- Floor of a 96-channel pipetting head. Datum: its centre, on the plane where the tips' rims seat (z = 0).
- 96 collets, 8 x 12 at 9 mm pitch: 5.23 mm shanks at z = 5.8 to 8 mm, flanges resting at z = 8 mm. The tips' cups are 6.2 mm wide and 9 mm high.
- Four M5x0.5 lead screws at (±47, ±48), each locked from below by a nut 2.5 mm thick.
- Two columns at (±47, 0) stand on z = 8 mm, with 4.99 mm spigots 2.5 mm long and M3 threads in their ends.
- A sensor, 8 mm wide, at (-32, 77) needs a metal target at z = 8 mm.
- With half a rack, unused tips stand outside the array, from one pitch on, rims at z = 0. Tray handles reach z = -7.5 mm.
- A stalled lock drive presses 925 N onto the collets' flanges; the lead screws hold it.
- 150 a year.

Everything in the head takes its position from this plate. It is milled from 6061-T6, and the collet and column seats are reamed from one datum so that the 9 mm pitch holds. It is then anodised.

The main plate is 118 x 132 x 8 mm. A stalled drive bends it between the lead screws. Across a row of collet holes 69.6 mm of metal remain: 462 x (47 - 18) / (69.6 x 8²/6) = 18 N/mm².

Below it a 7 mm step, 74 x 110 mm, surrounds the cups in 7 mm sockets with flared mouths, and deepens the plate where it is drilled most. The step clears the handles by 0.5 mm. Its sides end 0.4 mm short of the cups that stay in a half-used rack. That alone is too little: the rack can lie 0.36 mm off centre in its nest and a cup 0.15 mm in the rack, so a square lower edge could land on a rim by 0.11 mm. The edge therefore has a 0.5 mm x 45° chamfer all round, which guides such cups aside; 1.1 mm of metal remains beside the sockets' mouths.

Those cups also stand under the lead screws. Recesses 3 mm deep therefore sink the lock nuts 0.5 mm above the underside, and the columns' screws are countersunk. A 20 mm wide tab at the rear is the sensor's target.

The model, in build123d:

```python
"""Bottom plate."""

from build123d import *

CLEAR = {3: 3.4, 4: 4.5, 5: 5.5}
SUNK_D = 6.72
SIDES = (-1, 1)
PITCH = 9
HEAD_W = 118
HEAD_L = 132
NOSE_T = 8
GUARD, GUARD_H, SOCKET_D, SOCKET_MOUTH = (74, 110), 7, 7, 7.8  # the step under the bottom plate, whose sockets take the tips' cups
GUARD_BEVEL = 0.5  # guides aside the cups that stay in a half-used rack
ROD_X = 47
ROD_D = 5
RODS = [(ROD_X, -48), (ROD_X, 48), (-ROD_X, 48), (-ROD_X, -48)]
RECESS_D, RECESS_DEPTH = 13, 3  # sinks the rods' lower nuts clear of the tips that an offset head leaves in the rack
COLUMNS = [(s * ROD_X, 0) for s in SIDES]
SPIGOT_SEAT = 5.01
SPIGOT_DEPTH = 3.2
LOCK_SENSOR = (-32, 77)
CHANNELS = [((i - 3.5) * PITCH, (j - 5.5) * PITCH) for j in range(12) for i in range(8)]
COLLET_SEAT = 5.2
UP = (0, 0, 1)
DOWN = (0, 0, -1)


def drill(points, d, depth=None, z=0, face=None):
    """Holes in the part being built, from height z or from a face; a thread is drawn at its major diameter."""
    with Locations(face or Plane.XY.offset(z)), Locations(*points):
        Hole(d / 2, depth)


def countersink(points, z, up=UP):
    """For ISO 10642 M3."""
    with Locations(*[Plane((x, y, z), z_dir=up) for x, y in points]):
        CounterSinkHole(CLEAR[3] / 2, SUNK_D / 2, counter_sink_angle=90)


with BuildPart() as plate:
    with BuildSketch() as outline:
        Rectangle(HEAD_W, HEAD_L)
        with Locations((LOCK_SENSOR[0], 0)):  # the target of the lock stage's sensor
            Rectangle(20, LOCK_SENSOR[1] + 7, align=(Align.CENTER, Align.MIN))
        fillet(outline.vertices(), 8)
    extrude(amount=NOSE_T)
    with BuildSketch():
        RectangleRounded(*GUARD, 4)
    extrude(amount=-GUARD_H)
    chamfer(plate.edges().group_by(Axis.Z)[0], GUARD_BEVEL)
    with Locations(*[Plane((x, y, -GUARD_H), z_dir=DOWN) for x, y in CHANNELS]):
        CounterSinkHole(SOCKET_D / 2, SOCKET_MOUTH / 2, GUARD_H, 90)
    drill(CHANNELS, COLLET_SEAT)
    drill(RODS, ROD_D)
    drill(RODS, RECESS_D, RECESS_DEPTH)
    drill(COLUMNS, SPIGOT_SEAT, SPIGOT_DEPTH, NOSE_T)
    countersink(COLUMNS, 0, DOWN)

result = plate.part
```
